A racing drone needs 4,000 three-inch propellers a year that lift while turning anticlockwise, seen from above. Each sits on an 8 mm wide rotor face, on an M5 stud that is plain for 4.4 mm and ends 13.4 mm above that face, under a lock nut 6.9 mm high with an 11.5 mm flange; the nearest part of the body at the blades' height is 42.3 mm from the axis, and the next propeller's axis is 87.5 mm away. It should give about 4.6 N at 40,000 rpm for 38 mN m of torque, survive knocks on grass, and suit a moulding shop that needs walls of about 1 mm to fill.

Polycarbonate is tough enough to bend in a knock where a brittle plastic would snap. At 40,000 rpm the tips, 38.2 mm out, reach 160 m/s. The pull in a blade of constant section is 1,200 x 160² / 2 = 15 MPa, against a strength of about 60, which leaves room for the bending by lift.

Three blades share the thrust. Their chord is about 13 mm at mid-blade, and their pitch is 57 mm at three quarters of the radius. Thrust and torque are to be tested.

Moulding sets the thickness: about 2.3 mm at the hub, 1.5 mm at mid-blade and 1.1 mm at the tip. The section stays full toward the rear, to feed the 0.3 mm trailing edge, which is the risk in filling.

The hub is 6.3 mm high, so the whole nut finds the stud. Its bore narrows to 5 mm at mid-height, where it centres on the plain stud, and drafts by half a degree both ways. Three small pockets lie in the top face; one takes the gate below the nut.

The model, in CadQuery:

```python
"""Propeller CCW."""

import math
import cadquery as cq

HUB_D, HUB_H, HUB_BORE, HUB_DRAFT, BLADES = 10.6, 6.3, 5, 0.5, 3  # the bore's waist is a light push fit on the plain part of the standard M5 stud
HUB_POCKET_AT, HUB_POCKET_D, HUB_POCKET_H = 3.9, 1.9, 0.5  # one between each two blades; the gate lies in one, clear of the nut
NOSE_EDGE, TAIL_EDGE, EDGE_WEDGE, BLADE_CAMBER = 0.8, 0.3, 20, 0.04
FULLNESS = {0.1: 0.85, 0.3: 1, 0.6: 0.96, 0.85: 0.79}  # thickness along the chord; it stays full toward the tail, to feed the thin edge
BLADE = [(2.8, 3.9, 5.2, -1.6, 1.7, 2.6), (5, 4.4, 5.3, -3.1, 1.2, 2.4), (7.5, 4.8, 5.4, -5.2, 0.7, 1.8), (10, 5.2, 5.5, -6.5, 0.5, 1.6),
         (13, 5.4, 5.6, -6.8, 0.4, 1.5), (17, 5.6, 5.6, -6.7, 0.5, 1.5), (21, 5.7, 5.6, -6.3, 0.9, 1.5), (25, 5.5, 5.6, -5.6, 1.7, 1.4),
         (29, 4.9, 5.6, -4.7, 2.6, 1.4), (32.5, 4.1, 5.6, -3.9, 3.5, 1.3), (35, 3.0, 5.6, -3.4, 4.2, 1.3), (36.8, 1.6, 5.6, -3.0, 4.8, 1.2), (38.1, -0.4, 5.6, -2.6, 5.3, 1.1)]


def chord_of(row):
    return cq.Vector(0, row[3] - row[1], row[4] - row[2])


def camber_line(row, share):
    """The blade's middle at that share of the way from the centre of its leading edge to that of its trailing edge."""
    along, between = chord_of(row).normalized(), chord_of(row).Length - (NOSE_EDGE + TAIL_EDGE) / 2
    return cq.Vector(*row[:3]) + along * (NOSE_EDGE / 2 + between * share) + cq.Vector(0, 0, BLADE_CAMBER * between * 4 * share * (1 - share))


def from_chord(row, angle):
    """The direction at that angle to the chord, about X."""
    chord = chord_of(row)
    turn = math.atan2(chord.z, chord.y) + math.radians(angle)
    return cq.Vector(0, math.cos(turn), math.sin(turn))


def aerofoil(row):
    """Round at the nose, thickest at three tenths of the chord, and tapered to a thin trailing edge."""
    nose, steps = cq.Vector(*row[:3]), [0, *FULLNESS, 1]
    back, face = ([camber_line(row, 0) + from_chord(row, way * (90 + EDGE_WEDGE)) * (NOSE_EDGE / 2),
                   *[camber_line(row, share) + from_chord(row, way * 90) * (row[5] * full / 2) for share, full in FULLNESS.items()],
                   camber_line(row, 1) + from_chord(row, way * (90 - EDGE_WEDGE)) * (TAIL_EDGE / 2)] for way in (-1, 1))
    return cq.Wire.assembleEdges([
        cq.Edge.makeSpline(back, parameters=steps),
        cq.Edge.makeThreePointArc(back[-1], nose + chord_of(row), face[-1]),
        cq.Edge.makeSpline(face, parameters=steps),
        cq.Edge.makeThreePointArc(face[0], nose, back[0]),
    ])


taper = 2 * HUB_H * math.tan(math.radians(HUB_DRAFT))
bore_end = (HUB_BORE + taper / 2) / 2

propeller = (
    cq.Workplane("XZ")
    .polyline([(HUB_D / 2, 0), ((HUB_D - taper) / 2, HUB_H), (bore_end, HUB_H), (HUB_BORE / 2, HUB_H / 2), (bore_end, 0)])
    .close()
    .revolve(360, (0, 0, 0), (0, 1, 0))
)

blade = cq.Workplane(obj=cq.Solid.makeLoft([aerofoil(row) for row in BLADE]))
for k in range(BLADES):
    propeller = propeller.union(blade.rotate((0, 0, 0), (0, 0, 1), k * 360 / BLADES))

pockets = (
    cq.Workplane("XY", origin=(0, 0, HUB_H))
    .polarArray(HUB_POCKET_AT, 180, 360, BLADES)
    .circle(HUB_POCKET_D / 2)
    .extrude(-HUB_POCKET_H)
)

result = propeller.cut(pockets)
```
